Plain bearing for a wrist that is turned by hand, up to 175° each way, and left where it stands. It runs dry for life.

Datum: the mouth of the aluminium collar, measured inward.
- Collar: 43 mm counterbore down to 5.8 mm, then a 35 mm bore to its rear end at 21 mm. A washer turns against that end and mustn't be touched.
- Journal: aluminium, 31.86 mm.
- A wave spring, 37 mm inside and 42.6 mm outside, stands on the counterbore's floor and has to be kept central.
- A steel washer lies on the spring, with its inner face at 2.5 mm. When the hand is pushed in, the washer must land on something solid after 0.3 mm, before the spring is crushed.
- Load: a 300 N pull on the hand, 20 mm off the axis, tilts the journal with 6 N m.
- Yearly need: 200.

Three jobs fall to one ring: bearing, spring guide and buffer. Acetal runs dry on aluminium and turns cleanly, so I turn the piece from bar.

The sleeve is 35.06 mm outside, a 0.06 mm press in the collar, with a 32 mm bore. That gives 0.14 mm on the journal, and pressing in takes up part of it. The wall is 1.5 mm.

A 36.6 mm head stands on the counterbore's floor and fits inside the 37 mm spring with 0.2 mm all round. It reaches forward to 2.8 mm, so the steel washer lands on it after 0.3 mm.

The rear end stops at 20.5 mm, half a millimetre short of the turning washer. This leaves 17.7 mm of length against tilting. With the pressure centred about 12 mm apart, 6 N m gives 500 N on each half, or 500 / (32 × 8.85) = 1.8 MPa on average, which is light for acetal. Lead-ins at both ends ease the fitting.

The model, in build123d:

```python
"""Wrist bush. Its head centres the wave spring. x = 0 is the collar's mouth, and depths into the collar are negative"""

from build123d import *

LEAD_IN = 0.3
JOURNAL_D = 32
COLLAR_BORE = 35
NECK_X = -0.5
BUSH_HEAD_D = 36.6
BUSH_END = -20.5
BUSH_PRESS = 0.06
FRICTION_T = 1
PRESSURE_T = 1
PUSH_PLAY = 0.3
WAVE_H = 3.3


def turned(profile):
    """A body of revolution about x through points (x, diameter)."""
    with BuildPart() as part:
        with BuildSketch():
            Polygon(*[(x, d / 2) for x, d in profile], align=None)
        revolve(axis=Axis.X)
    return part.part


PRESSURE_X = NECK_X - FRICTION_T - PRESSURE_T
WAVE_X, BUSH_FRONT = PRESSURE_X - WAVE_H, PRESSURE_X - PUSH_PLAY

outside = COLLAR_BORE + BUSH_PRESS
with BuildPart() as bush:
    add(turned([(BUSH_FRONT, JOURNAL_D + 2 * LEAD_IN), (BUSH_FRONT, BUSH_HEAD_D), (WAVE_X, BUSH_HEAD_D), (WAVE_X, outside), (BUSH_END + LEAD_IN, outside),
                (BUSH_END, outside - 2 * LEAD_IN), (BUSH_END, JOURNAL_D), (BUSH_FRONT - LEAD_IN, JOURNAL_D)]))

result = bush.part
```
